Staff work five breakers and read the instruments of a 400 V switchboard through this door, which keeps their fingers off the live bars behind. From the bay's centre line and the board's underside, which stands on the room floor, the front has an opening from -350 to +350 mm and from 120 to 1,780 mm up. Two hinges stand on an axis at -378 mm, 14 mm in front of it, and let the door swing 150 degrees. The breakers' noses reach 23 mm beyond the front: one of 70 x 100 mm at 0, 1,400, and four of 40 x 64 mm at ±165 and ±285, 720. The door also carries four 96 mm panel meters with 92 mm cut-outs, three 22 mm pilot lamps and a 22 mm quarter-turn latch, about 1 kg in all. It works indoors, and 200 are needed a year.

A flat sheet of this size would flap, so the door is a shallow pan: 2 mm steel, 740 x 1,700 mm, with 21 mm flanges on all four sides. It laps the opening by 20 mm all round. Laser cutting makes its 13 openings in one pass before folding, and it is powder-coated once the hinges are welded on.

The 21 mm depth lets the breakers' noses stand 2 mm proud of the face, so their toggles can be worked with the door shut. Each nose has 3 mm of room at the sides and 2 mm above and below: enough for a hung door, too little for a finger.

The meters and lamps share one row 1,660 mm above the floor, near eye level. At 110 mm pitch, the 96 mm bezels stay 14 mm apart. The latch sits at mid-height, 45 mm from the free edge, where it has a long lever against the hinges. Its hole is cut at 22.5 mm. The latch's own body measures 22 mm and the powder coat narrows the hole by 0.1 to 0.2 mm, so the latch wouldn't go into a 22 mm hole; in this one it has 0.3 to 0.4 mm of play.

The model, in CadQuery:

```python
"""Breaker bay door."""

import cadquery as cq


def span(size, middle=0):
    return middle - size / 2, middle + size / 2


def row(count, pitch, middle=0):
    return [middle + (k - (count - 1) / 2) * pitch for k in range(count)]


def grid(us, vs):
    return [(u, v) for u in us for v in vs]


DOOR_YS, DOOR_ZS = (-370, 370), (100, 1800)
SHEET_T = 2
DOOR_DEEP = 21
LATCH_IN = 45
LATCH_HOLE = 22.5  # for a body of 22, with room for the powder coat
MAIN_NOSE, FEEDER_NOSE = (70, 100), (40, 64)
MAIN_Z = 1400
FEEDER_Z = 720
FEEDER_YS = (-285, -165, 165, 285)
METER_YS, METER_Z, PILOT_YS = (-270, -160, 160, 270), 1660, row(3, 60)


def folded(across, along, height, t):
    """A floor along Y with a flange folded up at each side; the inner bend radius is t."""
    inside = (
        cq.Workplane("XY", origin=(0, 0, t))
        .box(across - 2 * t, along, height, centered=(True, True, False))
        .edges("|Y and <Z")
        .fillet(t)
    )
    return (
        cq.Workplane("XY")
        .box(across, along, height, centered=(True, True, False))
        .edges("|Y and <Z")
        .fillet(2 * t)
        .cut(inside)
    )


def tray(length, width, height, t):
    """Four flanges folded up from a floor on z = 0. They meet edge to edge above a relief at each corner."""
    pairs = []
    for across, along in ((length, width), (width, length)):
        flanges = (
            cq.Workplane("XY", origin=(0, 0, 2.5 * t))
            .pushPoints(grid(span(across - t), [0]))
            .rect(t, along - 2 * t - 0.6)
            .extrude(height - 2.5 * t)
        )
        pairs.append(folded(across, along - 4 * t - 1, height, t).union(flanges))
    ends, sides = pairs
    return ends.union(sides.rotate((0, 0, 0), (0, 0, 1), 90))


def on_door(points):
    """Points in the bay's (y, z), as (x, y) on the door lying on its face."""
    return [(z - sum(DOOR_ZS) / 2, y - sum(DOOR_YS) / 2) for y, z in points]


latch_at = DOOR_YS[1] - LATCH_IN, sum(DOOR_ZS) / 2

door = tray(DOOR_ZS[1] - DOOR_ZS[0], DOOR_YS[1] - DOOR_YS[0], DOOR_DEEP, SHEET_T)

door = door.pushPoints(on_door([latch_at])).circle(LATCH_HOLE / 2).cutBlind(SHEET_T)

for nose, at in ((MAIN_NOSE, [(0, MAIN_Z)]), (FEEDER_NOSE, grid(FEEDER_YS, [FEEDER_Z]))):
    door = door.pushPoints(on_door(at)).rect(nose[1] + 4, nose[0] + 6).cutBlind(SHEET_T)

result = (
    door
    .pushPoints(on_door(grid(METER_YS, [METER_Z])))
    .rect(92, 92)  # IEC 61554 cut-outs 92
    .cutBlind(SHEET_T)
    .pushPoints(on_door(grid(PILOT_YS, [METER_Z])))
    .circle(22.3 / 2)
    .cutBlind(SHEET_T)
)
```
